A 350 kg inspection robot is steadied by hand and hoisted by four grips, one above each wheel. Heights are from the underside of the lid flange, distances from the side wall.

- The flange overhangs the wall by 28.
- The wall is free for 90 below the flange, except for a mudguard rail 90 long, centred on the grip's middle.
- The mudguard's top lies 55 below the flange. It begins 19 from the wall at the rail, and 25 beside it.
- Load: 1.03 kN upward at the grip when hoisted, and 1.72 kN if one sling hangs slack.
- Room for a gloved hand: 100 wide, 35 high over the mudguard.
- It may reach 156 from the wall.
- Outdoors; 200 a year.

A hoop bent from one rod gives a round grip and two legs to weld, with no joint between them. The legs stand flat against the wall, 124 apart between centres, so they pass the 90 mm rail on both sides and stay behind the mudguard.

They rise 68, then turn outward under the flange's edge on a centreline radius of 32. The arms leave 40 above the mudguard and 108 between them for the hand. The grip's outside lies 150 from the wall.

Hoisting sets the rod. With a lever of 134, 1.03 kN makes 138 N·m. Two rods of 15.875 have a section modulus of 786 mm³ together, so they see 175 MPa. With one sling slack, 1.72 kN brings 293 MPa: S355 stays below its yield, and S235 would not.

The part in FreeCAD (millimetres):

```python
"""Handle. The origin lies midway between the centres of the legs' lower ends, 75.5 below the flange's underside and 7.94 from the wall; x points away from the wall, z up."""

import math
import FreeCAD as App
import Part
from FreeCAD import Vector

TUB_W = 412
HANDLE_D, HANDLE_BEND, HANDLE_SPAN, HANDLE_Z, HANDLE_FOOT, HANDLE_TIP = 15.875, 32, 124, 390, 322, 356


def legs(corners, radius):
    """The straights of a line in space whose corners (x, y, z) are rounded: start, end and way of each."""
    points = [Vector(*c) for c in corners]
    ways = [(b - a).normalize() for a, b in zip(points, points[1:])]
    backs = [0, *(radius * math.tan(a.getAngle(b) / 2) for a, b in zip(ways, ways[1:])), 0]
    return [(points[k] + way * backs[k], points[k + 1] - way * backs[k + 1], way) for k, way in enumerate(ways)]


def handle_line():
    reach, high = HANDLE_TIP - TUB_W / 2 - HANDLE_D, HANDLE_Z - HANDLE_FOOT
    half = [(0, HANDLE_SPAN / 2, 0), (0, HANDLE_SPAN / 2, high), (reach, HANDLE_SPAN / 2, high)]
    return [(x, -y, z) for x, y, z in half] + half[::-1]


corners = handle_line()
radius = HANDLE_BEND
d = HANDLE_D

straights = legs(corners, radius)
path = []
for k, (start, end, way) in enumerate(straights):
    path.append(Part.LineSegment(start, end).toShape())
    if k + 1 < len(straights):
        next_start, _, next_way = straights[k + 1]
        rise = radius * (1 - math.cos(way.getAngle(next_way) / 2))
        middle = (end + next_start) * 0.5 + (way - next_way).normalize() * rise
        path.append(Part.Arc(end, middle, next_start).toShape())

profile = Part.Wire([Part.makeCircle(d / 2, straights[0][0], straights[0][2])])
tube = Part.Wire(path).makePipeShell([profile], True, False)

result = tube
Part.show(result)
```
